A battery cart needs a cross wall between its battery bay and the power electronics behind it. Positions are from the middle of the wall's top edge, which lies at the deck's underside.

- It joins two girders, whose inner faces stand 430 to each side and reach 250 down. The girders' tops lie at the deck's underside, and their corners have a radius of 24.
- Two flat bars, 80 wide and 25 thick, carry the battery (650 kg) and end against its front face, centred 330 to each side. Their undersides are 660 down. This wall takes half the weight.
- On its rear face it holds a plate of electronics, about 20 kg, by four M8 bolts at 360 to each side, 280 and 630 down. The bolts reach 13 past the plate, and nobody can reach a nut in the bay.
- Two cables pass at 390 to each side, 80 down, in sealing grommets for 50 mm holes.
- Charging gas must not pass rearward under the deck.
- 40 a year.

The wall has three jobs: hang half the battery, hold the electronics and stop gas. One flat plate does all three. It is 860 wide, to meet both girders, and 660 deep, to reach the undersides of the battery bars. Only its top edge is wider, at 894, where a horn at each corner fills the girder's round.

The load is small, 650 x 9.81 / 2 = 3.2 kN, so strength does not set the thickness. The bolts do. Nuts in the bay are out of reach, so the four M8 threads are cut in the plate itself. At 12 mm they have one and a half diameters of thread. The lower two start only 1 above the battery bars, so the weld along each bar's top runs from the bar's inner edge and stops 10 short of the thread. That leaves 56 of weld there, ample for the 1.6 kN on each bar.

The plate is S355, laser-cut with its two 50 mm cable holes and then tapped. It has no other openings, because the upper part must keep the gas on the battery's side.

The horns are there because the girders' corners are rounded: a plate with square corners would leave an opening of 1.2 cm2 at each end of the top edge, just where the gas gathers. Each horn reaches 17 out and 17 down. The full 24 of the round would end in a feather edge, which the laser burns away; at 17 the gap that is left is only 1 wide, and the weld fills it. This weld follows the whole round without a break, and is ground flush with the girder's top so that the deck lies flat.

The part in build123d (millimetres):

```python
"""Bay wall, drawn flat: y is up and z to the front, from the middle of the top edge.

DECK_TOP, BAY_BOTTOM, WAY_Z and SINK_Z are heights above the floor.
"""

from build123d import *

DECK_TOP = 740
DECK_T = 10
UNDER = DECK_TOP - DECK_T
GIRDER_X = 505
GIRDER_W = 150
GIRDER_R = 24
BAY_X = GIRDER_X - GIRDER_W / 2
BAY_T = 12
HORN = 17  # reach of the top corners over the girders' rounds; the weld fills the last 1
BAY_BOTTOM = 70
WAY_Z = 650
WAY_D = 50
BAY_WAY_X = 390
VENT_X, VENT_W, VENT_H = 130, 160, 60  # openings of a vented wall; this one has none
SINK_Z = 275
SINK_BOLT = (360, 175)
HANGING = (Align.CENTER, Align.MAX)
SIDES = (1, -1)


def corners(x, y):
    return [(i * x, j * y) for i in SIDES for j in SIDES]


def holes(spots, d, plane=Plane.XY, depth=None):
    with Locations(plane), Locations(*spots):
        Hole(d / 2, depth)


SINK_BOLTS = [(x, y + SINK_Z - UNDER) for x, y in corners(*SINK_BOLT)]


def between_girders(height, thickness, way_x, vented=False):
    with BuildSketch() as sketch:
        Rectangle(2 * BAY_X, height, align=HANGING)
        if vented:
            with Locations((VENT_X, 0), (-VENT_X, 0)):
                RectangleRounded(VENT_W, 2 * VENT_H, 20, mode=Mode.SUBTRACT)
    extrude(sketch.sketch, amount=thickness / 2, both=True)
    holes([(s * way_x, WAY_Z - UNDER) for s in SIDES], WAY_D)


with BuildPart() as wall:
    between_girders(UNDER - BAY_BOTTOM, BAY_T, BAY_WAY_X)
    with BuildSketch():  # the horns, which keep the gas from passing over the girders' rounds
        Rectangle(2 * (BAY_X + HORN), HORN, align=HANGING)
        with Locations(*[(s * (BAY_X + GIRDER_R), -GIRDER_R) for s in SIDES]):
            Circle(GIRDER_R, mode=Mode.SUBTRACT)
    extrude(amount=BAY_T / 2, both=True)
    holes(SINK_BOLTS, 8)  # M8; the welds on the battery bars stop 10 short of the lower two

result = wall.part
```
